A robot toy has a round ear on each side of its head. On the right, the ear also gives access to a screw that closes the body. Datum: the centre of the flat seat on the head, with heights outward.

- The side of the head leans, so the seat's upper half lies in a recess of 12.2 mm radius, up to 0.9 mm deep, and its lower half stands out as a pad of 11.5 mm radius, up to 0.7 mm high.
- At its centre is a socket, 9.6 mm across at its mouth and 6.3 mm deep, with 0.5 degree of draft.
- On the right, a 7 mm well continues inward from the socket. A screw head of 4.9 mm and its driver must pass through the ear at any time.
- The same ear goes on both sides.
- A child may pull it straight out with 70 N; it must stay on.
- Dry indoor use. The toys need 60,000 ears a year.

The screw has to stay reachable, so the ear is a ring round a bore, at least 7 mm across all the way through. That leaves room for a hollow spigot, 9.4 mm across and 6 mm long with a 1.1 mm wall, which centres the ear in the socket.

Solvent cement holds it, which suggests ABS. The spigot has 0.1 mm of play all round, which the cement may not bridge, so only the flat back counts. It meets the seat over at least π x (11.5² - 4.8²) = 343 mm², so 70 N is 0.2 MPa.

Outside, the ear is a 24 mm disc, 6.3 mm high, with a 2.3 mm rim round a 1.8 mm floor and a low hub at the bore. Dishing it avoids a thick lump that would sink as it cools. The ear is a solid of revolution, so one fits both sides, and its round faces have draft for an injection mould that parts at its back.

The part in build123d (millimetres):

```python
"""Ear."""

from build123d import *

EAR_R, EAR_H, EAR_RIM, EAR_FLOOR = 12, 6.3, 2.3, 1.8
EAR_HUB_R, EAR_HUB_H = 5.5, 3
EAR_SPIGOT_D, EAR_SPIGOT_L = 9.4, 6
WELL_D = 7


def turned(points, edge_r=0, rounded=()):
    """A solid of revolution about Z from (radius, height) points; the points numbered in rounded get edge_r."""
    with BuildPart() as solid:
        with BuildSketch(Plane.XZ) as section:
            with BuildLine():
                Polyline(*points, close=True)
            make_face()
            if rounded:
                fillet([section.vertices().sort_by_distance(points[k])[0] for k in rounded], edge_r)
        revolve(axis=Axis.Z)
    return solid.part


bore, spigot = WELL_D / 2, EAR_SPIGOT_D / 2
with BuildPart() as ear:
    add(turned([(EAR_R, 0), (EAR_R - 0.2, EAR_H), (EAR_R - EAR_RIM, EAR_H), (EAR_R - EAR_RIM - 0.2, EAR_FLOOR), (EAR_HUB_R + 0.2, EAR_FLOOR), (EAR_HUB_R, EAR_HUB_H),
                (bore + 0.1, EAR_HUB_H), (bore, -EAR_SPIGOT_L), (spigot - 0.06, -EAR_SPIGOT_L), (spigot, 0)], 0.6, (1, 2, 5)))

result = ear.part
```
